Terminal boxes of a gantry robot stand in cement dust, and this part closes one. The box is 400 × 280 mm outside, in 1.5 mm sheet. A foam strip, 12 mm wide and 6 thick, lies between its rim and this part and should be pressed to 4 mm. The box's upper and lower sides have 3.3 mm pilot holes for 4.2 mm tapping screws, 150 mm either side of the middle and 14.5 mm below the rim. Seen from outside and measured from the centre, a standard 22 mm push button sits 150 mm to the left and 30 down. An earth wire with an M5 lug must be fixed inside, 110 mm to the right and 70 down. 24 are needed a year.

A tray that slips over the box keeps dust off the joint better than a flat plate. It is laser-cut from 1.5 mm DC01, folded on four sides with the short ones first, welded at the corners and powder coated. At 24 a year, folding needs no special tool.

Inside it measures 401.6 × 281.6 mm, 0.8 mm clear of the box all round. A gap of 0.3 mm would be too tight. The coats on box and lid, about 0.08 mm each, take 0.16 mm a side, and widths folded to ± 0.5 mm on both parts can take another 0.5 mm, so the lid could be 0.36 mm a side too small. With 0.8 mm, at least 0.14 mm a side is left. The lips are 30 mm deep. With the foam pressed to 4 mm, they overlap the box's sides by 24.5 mm.

The screws go through the long lips, so none pierces the sealed face. Their 4.5 mm holes are 10 mm from the lip's edge and meet the box's pilots when the foam has its right thickness.

The face has a 22.3 mm hole for the button and a 5 mm hole for a self-clinching M5 stud. The stud gives the earth lug bare metal under the coating.

The part in FreeCAD (millimetres):

```python
"""Small box lid.

It lies face down: the outer face is z = 0 and the lips rise to z = 30. Seen from outside on the box, x points right and y down.
"""

import FreeCAD as App
import Part
from FreeCAD import Vector

UP = Vector(0, 0, 1)
STUD = (5, 12)  # self-clinching, in the boxes
TAPPING_CLEAR = 4.5


def row(count, pitch):
    """Evenly spaced places about zero."""
    return [(k - (count - 1) / 2) * pitch for k in range(count)]


BOX_T, LID_LIP, LID_PLAY, LID_SCREW_IN = 1.5, 30, 0.8, 10  # the play leaves room for both coats and the folding tolerance
LID_EARTH = (110, -70)
SMALL_BOX = (400, 280, 150)
SMALL_BOX_BUTTON = (-150, -30)
BUTTON_HOLE = 22.3


def rounded_block(across, along, bottom, top, radius):
    """A block centred on the z axis, with its two bottom edges along y rounded."""
    block = Part.makeBox(across, along, top - bottom, Vector(-across / 2, -along / 2, bottom))
    edges = [
        e for e in block.Edges
        if abs(e.CenterOfMass.z - bottom) < 0.01 and abs(abs(e.CenterOfMass.x) - across / 2) < 0.01
    ]
    return block.makeFillet(radius, edges)


def folded(across, along, depth, t, radius):
    """Sheet of thickness t, folded up at both ends, with that inside radius at each bend."""
    outside = rounded_block(across, along, 0, depth, radius + t)
    inside = rounded_block(across - 2 * t, along, t, depth, radius)
    return outside.cut(inside)


def tray(size, t):
    """A sheet with four sides folded up."""
    # The relieved corners are welded shut and dressed; they are drawn as folded
    width, height, depth = size
    zone = 2 * t
    pieces = []
    for across, along, turn in ((width, height, 0), (height, width, 90)):
        sheet = folded(across, along - 2 * (zone + t), depth, t, t)
        pieces.append(sheet.rotated(Vector(0, 0, 0), UP, turn))
        length = along - 2 * (t + 0.2)
        for x in (-across / 2, across / 2 - t):
            side = Part.makeBox(t, length, depth - zone - t, Vector(x, -length / 2, zone + t))
            pieces.append(side.rotated(Vector(0, 0, 0), UP, turn))
    return pieces[0].multiFuse(pieces[1:]).removeSplitter()


def lid_screws(size):
    """The screws through a lid's lip into its box: two above and two below."""
    width, height, depth = size
    return [
        (Vector(x, s * (height / 2 + LID_PLAY + BOX_T), LID_LIP - LID_SCREW_IN), Vector(0, -s, 0))
        for s in (-1, 1) for x in row(2, width - 100)
    ]


size = SMALL_BOX
button = SMALL_BOX_BUTTON

grown = 2 * (BOX_T + LID_PLAY)
part = tray((size[0] + grown, size[1] + grown, LID_LIP), BOX_T)

# The lid is turned over about x, so y changes sign
holes = [
    Part.makeCylinder(BUTTON_HOLE / 2, BOX_T, Vector(button[0], -button[1], 0), UP),
    Part.makeCylinder(STUD[0] / 2, BOX_T, Vector(LID_EARTH[0], -LID_EARTH[1], 0), UP),
]
for place, inward in lid_screws(size):
    holes.append(Part.makeCylinder(TAPPING_CLEAR / 2, BOX_T, place, inward))

result = part.cut(holes)
Part.show(result)
```
